Two cabinet doors close against each other without a post in front, and mist gets through the upright gap between them. The gap is 2 mm wide when both are shut.

The door that closes first has an edge folded back at a right angle. That edge is flat from 3 to 13.5 mm behind the door's outer face, and 708 mm long between the corner reliefs. The second door's edge is a similar fold that swings in beside it and presses on whatever is there. A latch holds it shut, and one hand must be able to close it.

The cabinet has to meet IP53, and the doors are opened daily. Two pairs of doors on each machine make 200 seals a year.

A strip of soft foam on the first door's edge fills the gap, and the second door presses it as it shuts. The foam is 3 mm thick. In a 2 mm gap it is compressed by a third, which closes it along the whole height with little force on the latch.

It is 9 mm wide and sits from 3 to 12 mm behind the door's face. That keeps it on the flat of the fold; on the bend in front it would peel. The length is 708 mm, the full straight edge between the reliefs.

It is cut by laser from foam sheet and stuck on. The second door's edge slides over it at each closing, so it will wear first and can be replaced without tools.

CAD program (build123d, mm):

```python
"""Meeting seal."""

from functools import cache
from build123d import *

SKIN = 1.5
DOOR_H = 714
SEAL_T = 6
MEETING_SEAL = (3, 9)
CUT = Mode.SUBTRACT


def about(middle, size):
    return middle - size / 2, middle + size / 2


def outline(points, r=0, plane=Plane.XY):
    """A polygon with rounded corners; a third number in a point is that corner's own radius."""
    face = Face(Wire.make_polygon([p[:2] for p in points]))
    for point in points:
        if radius := point[2] if len(point) > 2 else r:
            face = face.fillet_2d(radius, [face.vertices().sort_by_distance((*point[:2], 0))[0]])
    return plane * (face if face.normal_at().Z > 0 else -face)


def rectangle(u, v, r=0, plane=Plane.XY):
    return outline([(u[0], v[0]), (u[1], v[0]), (u[1], v[1]), (u[0], v[1])], r, plane)


def foam(u, v, t=SEAL_T, width=0):
    """A foam strip, or with a width a frame."""
    with BuildPart() as seal:
        with BuildSketch():
            add(rectangle(u, v))
            if width:
                add(rectangle((u[0] + width, u[1] - width), (v[0] + width, v[1] - width), 2), mode=CUT)
        extrude(amount=t)
    return seal.part


@cache
def make_meeting_seal():
    """On the edge of the door that closes first; the second door presses it by a third."""
    return foam((2 * SKIN, 2 * SKIN + MEETING_SEAL[1]), about(0, DOOR_H - 4 * SKIN), MEETING_SEAL[0])


result = make_meeting_seal()
```
